- Closes the rear of the rectangular frame under a tracked robot's load deck.
- Datum: middle of the frame's rear outer face, at the deck's underside.
- Side rails: 30 mm square steel tubes, outer faces 530 mm apart, ends cut at 45° to meet this piece.
- Deck: lies flat on top; its M6 screws come down at 220 mm left and right, 15 mm in from the rear face.
- Deck skirt: hangs 2 mm behind the rear face.
- Hull sides: two 8 mm plates, inner faces 320 mm apart, support the frame from 30 mm below the deck.
- Hull's steel rear wall: 2 mm thick, joins from below, 14 to 16 mm in from the rear face.
- Load: half of a 1,000 N deck load, entering through the two side rails.
- Mud and splashes; 20 a year.

The deck above and the plates below leave 30 mm, and the side rails are 30 mm square, so the same tube fits: 30 × 30 × 1.5 in S235, which welds readily to them. It is 530 mm long over its outer face, with both ends mitred at 45°, so the corners close without caps.

Each side rail brings 250 N, 82 mm outside the supporting plate. That bends the tube by 20,500 N mm, or 20,500 / 1,464 = 14 MPa, so a 1.5 mm wall is ample.

The wall is too thin for M6 threads. Two 9 mm seats at ±220 mm take rivet nuts instead. They are countersunk to 11 mm, so the nuts' heads lie flush and the deck sits flat. The seats go through the top wall only, and are drilled to size after the frame is welded, which keeps weld distortion out of their positions. Until then, small pilot holes vent the tube.

The model, in build123d:

```python
"""Rear rail. The origin is the middle of the tube, 15 mm in front of its rear face and 15 mm below the deck's underside; +y points rearward and +z up."""

from build123d import *

SIDES = (1, -1)  # the tube's +x end, then its -x end
RIVET_NUT_D = 9
RIVET_NUT_HEAD = 11
DECK_W = 540
DECK_Z = 300
DECK_T = 3
DECK_SCREW_X = 220
EYE_Z = 277
TUBE = 30
TUBE_WALL = 1.5
TUBE_CORNER = 3
FRAME_W = DECK_W - 10
FRAME_Z = DECK_Z - DECK_T - TUBE / 2
CUT = Mode.SUBTRACT


def tube(size, wall, corner, length, mitred=False):
    """Square tube along X; a mitred one is longest at +y."""
    with BuildPart() as part:
        with BuildSketch(Plane.YZ):
            RectangleRounded(size, size, corner)
            RectangleRounded(size - 2 * wall, size - 2 * wall, corner - wall, mode=CUT)
        extrude(amount=length / 2, both=True)
        for s in SIDES if mitred else ():
            split(bisect_by=Plane((s * (length - size) / 2, 0, 0), z_dir=(s, -1, 0)), keep=Keep.BOTTOM)
    return part.part


length = FRAME_W
nuts = (-DECK_SCREW_X, DECK_SCREW_X)
side_nuts = ()

with BuildPart() as part:
    add(tube(TUBE, TUBE_WALL, TUBE_CORNER, length, mitred=True))
    seats = [Location((x, 0, TUBE / 2)) for x in nuts] + [Location((x, TUBE / 2, EYE_Z - FRAME_Z), (-90, 0, 0)) for x in side_nuts]
    with Locations(*seats):
        CounterSinkHole(RIVET_NUT_D / 2, RIVET_NUT_HEAD / 2, TUBE / 2, 90)

result = part.part
```
